Inside a linear stage, this piece joins the ball nut and four guide blocks to the carriage above, and passes on 3,840 N of peak thrust and a 110 kg load. From the screw's axis and the piece's motor end, the nut's body is 36 by 45 with six M5 on a 47 circle (0°, ±45°, ±135° and 180° from sideways); the blocks, 34 wide at x ±42 and 96 apart about y 82.5, have tops 4 below the axis and M4 holes on 26 squares; the carriage rests 24.5 above, on six M6 at x ±30 (y 12.5, 82.5, 152.5) and two 5 mm dowels at (-30, 60.5) and (30, 104.5). The frame leaves free x ±46 above, x ±71 up to 6.5 over the axis, and 40 below it between the blocks; fitters use no shims, and 1,000 a year are made.

All the interfaces lie along one constant section, so it is extruded in 6063-T6 and sawn a little over 165 long. The die leaves stock on the block seats, belly and top. Seats, flanks and belly are milled in one set-up; the piece then stands on its belly for the top, which comes out parallel to the seats.

The belly is 50 wide, exactly the space between the blocks. They are pushed against its flanks and so set the rails' gauge without measuring. Flanges 9 thick reach over them to x ±61. Sixteen M4 screws enter from above through counterbores that leave 5 under each head, so short screws do.

The nut's seat is bored 36.2 by 47. That 0.1 all round lets the nut settle on the screw's line before its flange is tightened. The motor end, which the flange is drawn against, is milled to length in the same clamping as the bore, with the piece gripped by its milled flanks and its seats resting on the jaws. That makes it square to the travel: the loose bore can't straighten the nut, and a sawn face would tilt it. The six flange screws share the peak thrust, 640 N each. Behind the seat, a 34 hole clears the screw.

The model, in CadQuery:

```python
"""Nut housing. y runs from its motor end, and z up from the underside of the stage's base, 48 below the screw's axis."""

import math
import cadquery as cq

PITCH = {3: 0.5, 4: 0.7, 5: 0.8, 6: 1.0}
CLEARANCE = {4: 4.5, 5: 5.5, 6: 6.6}
COUNTERBORE = {4: (8, 4.5), 6: (11, 6.5)}  # diameter, depth
DRILL_POINT = 140
MOUTH = 0.3  # chamfer at tapped and reamed holes
LEAD_IN = 0.5  # chamfer at seats and pilots
CHIP_ROOM = 0.6  # under a reamer
DOWEL_PRESS = 0.01
AXIS_Z = 48
SEAT_Z = 20
RAIL_X = 42
BLOCK_W = 34
BLOCK_H = 24
BLOCK_HOLES = 26
BLOCK_SPAN = 96
BLOCK_TOP_Z = SEAT_Z + BLOCK_H
CARRIAGE_LEN = 180
PAD_Z = 72.5
DECK_THREAD = 14.5
HOUSING_Y = 15  # behind the carriage's motor end
HOUSING_LEN = CARRIAGE_LEN - HOUSING_Y
TOWER_X, FLANGE_Z = 42.5, 53
FLANGE_X, BELLY_Z, BELLY_CORNER, HOUSING_HOLE = 61, 25, 4, 34
BELLY_X = RAIL_X - BLOCK_W / 2  # the blocks lie against these flanks, which line them up and set the gauge
DECK_SCREW_X, DECK_SCREW_PITCH = 30, 70
DECK_DOWEL_SPAN, DECK_DOWEL_D, DECK_DOWEL_LEN = 44, 5, 16
BLOCK_GRIP = 5
NUT_PCD = 47
NUT_D = 36
NUT_LEN = 45
NUT_THREAD = 11.5
NUT_SEAT_D, NUT_SEAT_DEPTH = NUT_D + 0.2, NUT_LEN + 2  # room to set the nut on the screw's line
NUT_ANGLES = (0, 45, 135, 180, 225, 315)


def both(*points):
    """Each point and its mirror image in x."""
    return [(side * x, v) for x, v in points for side in (-1, 1)]


def row(middle, pitch, count):
    return [middle + pitch * (k - (count - 1) / 2) for k in range(count)]


def circle_of(diameter, angles, z=0):
    return [(diameter / 2 * math.cos(math.radians(a)), z + diameter / 2 * math.sin(math.radians(a))) for a in angles]


def square_of(side, z=0):
    return both((side / 2, z - side / 2), (side / 2, z + side / 2))


BLOCKS = both(*[(RAIL_X, y) for y in row(HOUSING_LEN / 2, BLOCK_SPAN, 2)])
BLOCK_SCREWS = [(x + u, y + v) for x, y in BLOCKS for u, v in square_of(BLOCK_HOLES)]
DECK_SCREWS = both(*[(DECK_SCREW_X, y) for y in row(HOUSING_LEN / 2, DECK_SCREW_PITCH, 3)])
DECK_DOWELS = [(side * DECK_SCREW_X, HOUSING_LEN / 2 + side * DECK_DOWEL_SPAN / 2) for side in (-1, 1)]
NUT_SCREWS = circle_of(NUT_PCD, NUT_ANGLES, AXIS_Z)
CENTRE = [(0, AXIS_Z)]


def symmetric(half):
    """The whole outline from the corners of its right half, listed from bottom to top."""
    return half + [(-x, y) for x, y in reversed(half)]


def turned(points):
    """A solid of revolution about z through the points (diameter, z)."""
    profile = cq.Workplane("XZ").polyline([(d / 2, z) for d, z in points]).close()
    return profile.revolve(360, (0, 0, 0), (0, 1, 0)).val()


def drill_tip(d):
    return d / 2 / math.tan(math.radians(DRILL_POINT / 2))


def tap_drill_depth(size, thread):
    return thread + 3 * PITCH[size]


def tapped(size, thread):
    core, deep = size - PITCH[size], tap_drill_depth(size, thread)
    return turned([(0, 0), (size + 2 * MOUTH, 0), (size, -MOUTH), (size, -thread), (core, -thread), (core, -deep), (0, -deep - drill_tip(core))])


def plain(d, depth, mouth=MOUTH):
    return turned([(0, 0), (d + 2 * mouth, 0), (d, -mouth), (d, -depth), (0, -depth)])


def dowel_hole(d, depth):
    drilled = round(d, 1) - 0.2
    return turned([(0, 0), (d + 2 * MOUTH, 0), (d, -MOUTH), (d, -depth), (drilled, -depth), (drilled, -depth - CHIP_ROOM), (0, -depth - CHIP_ROOM - drill_tip(drilled))])


def holes(hole, face, points):
    """The hole at each point of the face, as solids to cut away."""
    return face.pushPoints(points).eachpoint(lambda place: hole.moved(place), True)


# A tower for the carriage, flanges for the guide blocks and a belly round the nut
section = symmetric([(BELLY_X - BELLY_CORNER, BELLY_Z), (BELLY_X, BELLY_Z + BELLY_CORNER), (BELLY_X, BLOCK_TOP_Z),
                     (FLANGE_X, BLOCK_TOP_Z), (FLANGE_X, FLANGE_Z), (TOWER_X, FLANGE_Z), (TOWER_X, PAD_Z)])

motor_end = cq.Workplane("XZ")
top = cq.Workplane("XY", origin=(0, 0, PAD_Z))

housing = (
    cq.Workplane("XZ")
    .polyline(section).close()
    .pushPoints(CENTRE).circle(HOUSING_HOLE / 2)
    .extrude(-HOUSING_LEN)
)
housing = housing.edges("|Y").filter(lambda e: abs(e.Center().z - FLANGE_Z) < 0.01).fillet(1)

housing = (
    housing
    .cut(holes(plain(NUT_SEAT_D, NUT_SEAT_DEPTH, LEAD_IN), motor_end, CENTRE))
    .cut(holes(tapped(5, NUT_THREAD), motor_end, NUT_SCREWS))
    .copyWorkplane(top)
    .pushPoints(BLOCK_SCREWS)
    .cboreHole(CLEARANCE[4], COUNTERBORE[4][0], PAD_Z - BLOCK_TOP_Z - BLOCK_GRIP)
    .cut(holes(tapped(6, DECK_THREAD), top, DECK_SCREWS))
    .cut(holes(dowel_hole(DECK_DOWEL_D - DOWEL_PRESS, DECK_DOWEL_LEN / 2), top, DECK_DOWELS))
)

result = housing
```
